In a prosthetic elbow, this hub connects the gear's output to the steel arm that carries the forearm, and runs in the output bearing. Take the arm's inner face as zero and measure inward. The arm has an 8 mm centring hole. The bearing, 25 × 32 × 4 mm, lies from 1.6 to 5.6 mm, and its inner ring is 27.4 mm across. A steel stop plate bears at 5.9 mm; it and the gear's cup behind it both have 11 mm bores. The motor shaft's end runs in an 8 mm bearing, 2.5 mm wide, with its far face at 15 mm.

Six M3 screws on a 17 mm circle clamp the whole stack, and two 3 mm dowels stand 18.5 mm apart. The motor sends 18 N m through. A locked elbow puts 70 N m between arm and stop plate. Yearly need: 100.

Two bearings and two centring fits have to agree, so the hub is turned from 7075-T6 with both bearing seats in one chucking.

A 25 mm disc carries the output bearing. Its shoulder is 26.8 mm across, so it touches only the inner ring. A 10.92 mm nose centres stop plate and gear cup, and its end is bored 7.99 mm for the motor shaft's bearing. On the other side a 7.96 mm spigot, 2.5 mm long, centres the arm.

The screws hold about 6 × 3 kN × 0.15 × 8.5 mm = 23 N m by friction, enough for the motor. In a locked hold the dowels take the other 47 N m: 47 / 18.5 mm = 2.5 kN each. The arm pushes each pin one way and the stop plate pushes it the other, so each direction has only about half of the hub's 5.9 mm of thickness. That presses the hole walls with 2.54 kN / (3 mm × 2.95 mm), or about 290 MPa on average, which 7075 stands, as it yields near 500 MPa. The dowel holes are reamed to 2.98 mm, so the pins sit tight.

CAD program (build123d, mm):

```python
"""Output hub, turned about z. The arm's inner face is at z = 32, and inward is toward smaller z."""

import math
from build123d import *

PIN_TIGHT = 2.98
OUTPUT_BOLTS = 8.5
DOWELS = [(0, -9.25), (0, 9.25)]
OUTPUT_BEARING_Y = 26.4
PILOT_BEARING_Y = 17
HUB_Y = 26.1
ARM_Y0 = 32


def broken(points):
    """The corners of an outline; a third number chamfers that corner."""
    out = []
    for before, p, after in zip([points[-1], *points], points, [*points[1:], points[0]]):
        for q in (before, after) if len(p) > 2 else (None,):
            share = p[2] / math.dist(p[:2], q[:2]) if q else 0
            out.append((p[0] + (q[0] - p[0]) * share, p[1] + (q[1] - p[1]) * share) if q else p)
    return out


def outline(points, mode=Mode.ADD):
    corners = broken(points)
    clockwise = sum(a[0] * b[1] - a[1] * b[0] for a, b in zip(corners, corners[1:] + corners[:1])) < 0
    Polygon(*(corners[::-1] if clockwise else corners), align=None, mode=mode)


def turned(points, mode=Mode.ADD):
    """Revolves an outline of (radius, z) about z."""
    with BuildSketch(Plane.XZ) as profile:
        outline(points)
    revolve(profile.sketch, Axis.Z, mode=mode)


OUTPUT_HUB_PROFILE = [(3.995, PILOT_BEARING_Y, 0.2), (5.46, PILOT_BEARING_Y, 0.3), (5.46, HUB_Y), (12.5, HUB_Y, 0.3), (12.5, OUTPUT_BEARING_Y + 4), (13.4, OUTPUT_BEARING_Y + 4), (13.4, ARM_Y0, 0.3),
                      (3.98, ARM_Y0), (3.98, ARM_Y0 + 2.5, 0.3), (3, ARM_Y0 + 2.5), (3, PILOT_BEARING_Y + 2.7), (3.995, PILOT_BEARING_Y + 2.7)]

with BuildPart() as hub:
    turned(OUTPUT_HUB_PROFILE)
    with PolarLocations(OUTPUT_BOLTS, 6):
        Hole(1.6)
    with Locations(*DOWELS):
        Hole(PIN_TIGHT / 2)

result = hub.part
```
